We gear down a small motor to turn the propeller of a toy drone, and I want you to do the large wheel. Ratio 4.25, centres 12.6 mm apart. The pinion is brass: 12 teeth, module 0.4, 20°, profile shift +0.3.

Zero is the wheel's lower face. The pinion covers -0.3 to +3.1 mm. The wheel is pressed on a steel shaft whose knurled seat is 2.02 mm across and 3.6 mm long from zero, with a 3 mm head underneath. Above, a bronze bush flange 5.5 mm across starts at +4.1 mm. The wheel runs against it and passes on up to 0.6 N of lift. The space round it is 22.7 mm across.

Peak torque is 5 mN·m at 7,500 rpm. There is no grease, and some dust. 800,000 a year.

Ratio and pinion give 12 × 4.25 = 51 teeth. The centres are the plain 0.4 × 63 / 2 = 12.6 mm, so the wheel takes a shift of -0.3 to cancel the pinion's. Over the tips it is 21 mm, which fits the 22.7 mm space.

Acetal runs dry against brass and moulds accurately. The load is small: 5 mN·m / 10.2 mm = 0.5 N on a face of 2.2 mm, which lies wholly within the pinion's.

Behind the teeth the rim is a little over 1 mm thick and the web 1 mm, so that sections stay even and the wheel shrinks round. Five 4.2 mm holes lighten the web. The gate belongs on the web beside the hub, where it marks no tooth.

The hub is 5 mm across and ends at +3.9 mm, leaving 0.2 mm of end play under the bush, which takes the lift. The bore is 1.98 mm, 0.04 mm tight on the knurl, with a cone at the head's end to start the shaft.

The part in CadQuery (millimetres):

```python
"""Rotor gear."""

import math
import cadquery as cq

WALL = 1.0
DRAFT = 1.0
MODULE = 0.4
GEAR_TEETH = 51
SHIFT = 0.3
BACKLASH = 0.08
GEAR_Z, GEAR_FACE, GEAR_HUB, GEAR_HUB_TOP = 26.6, 2.2, 5, 30.5
SHAFT_SEAT = 2.02
TIGHT = 0.04


def lean(height, draft=DRAFT):
    return abs(height) * math.tan(math.radians(draft))


def polar(radius, angle):
    return radius * math.cos(math.radians(angle)), radius * math.sin(math.radians(angle))


def teeth(count, shift, first=180):
    """Involute teeth of 20 degrees and full height, one of them at the angle first."""
    pitch, pressure = MODULE * count / 2, math.radians(20)
    base, root, tip = pitch * math.cos(pressure), pitch + MODULE * (shift - 1.25), pitch + MODULE * (shift + 1)
    thick = MODULE * (math.pi / 2 + 2 * shift * math.tan(pressure)) - BACKLASH / 2

    def half(radius):
        angle = math.acos(min(base / radius, 1))
        return math.degrees(thick / (2 * pitch) + math.tan(pressure) - pressure - math.tan(angle) + angle)

    start = max(base, root)
    middle = (start + tip) / 2
    wheel = cq.Workplane("XY").moveTo(*polar(root, first - half(root)))
    for k in range(count):
        at = first + 360 * k / count
        if root < base:
            wheel = wheel.lineTo(*polar(base, at - half(base)))
        wheel = (
            wheel.threePointArc(polar(middle, at - half(middle)), polar(tip, at - half(tip)))
            .lineTo(*polar(tip, at + half(tip)))
            .threePointArc(polar(middle, at + half(middle)), polar(start, at + half(start)))
        )
        if root < base:
            wheel = wheel.lineTo(*polar(root, at + half(root)))
        wheel = wheel.lineTo(*polar(root, at + 360 / count - half(root)))
    return wheel.close()


hub_height = GEAR_HUB_TOP - GEAR_Z
bore = (SHAFT_SEAT - TIGHT) / 2

recess = (
    cq.Workplane("XY", origin=(0, 0, WALL))
    .circle((MODULE * GEAR_TEETH - 3.6) / 2)
    .extrude(GEAR_FACE - WALL, taper=-5)
)
hub = (
    cq.Workplane("XY", origin=(0, 0, WALL))
    .circle(GEAR_HUB / 2 + lean(hub_height - WALL))
    .extrude(hub_height - WALL, taper=DRAFT)
)
holes = cq.Workplane("XY").polarArray(5.7, 0, 360, 5).circle(4.2 / 2).extrude(WALL)
shaft = cq.Workplane("XY").circle(bore).extrude(hub_height)
lead_in = cq.Workplane("XY").circle(bore + lean(0.4, 25)).extrude(0.4, taper=25)

result = (
    teeth(GEAR_TEETH, -SHIFT)
    .extrude(GEAR_FACE)
    .cut(recess)
    .union(hub)
    .cut(holes)
    .cut(shaft)
    .cut(lead_in)
)
```
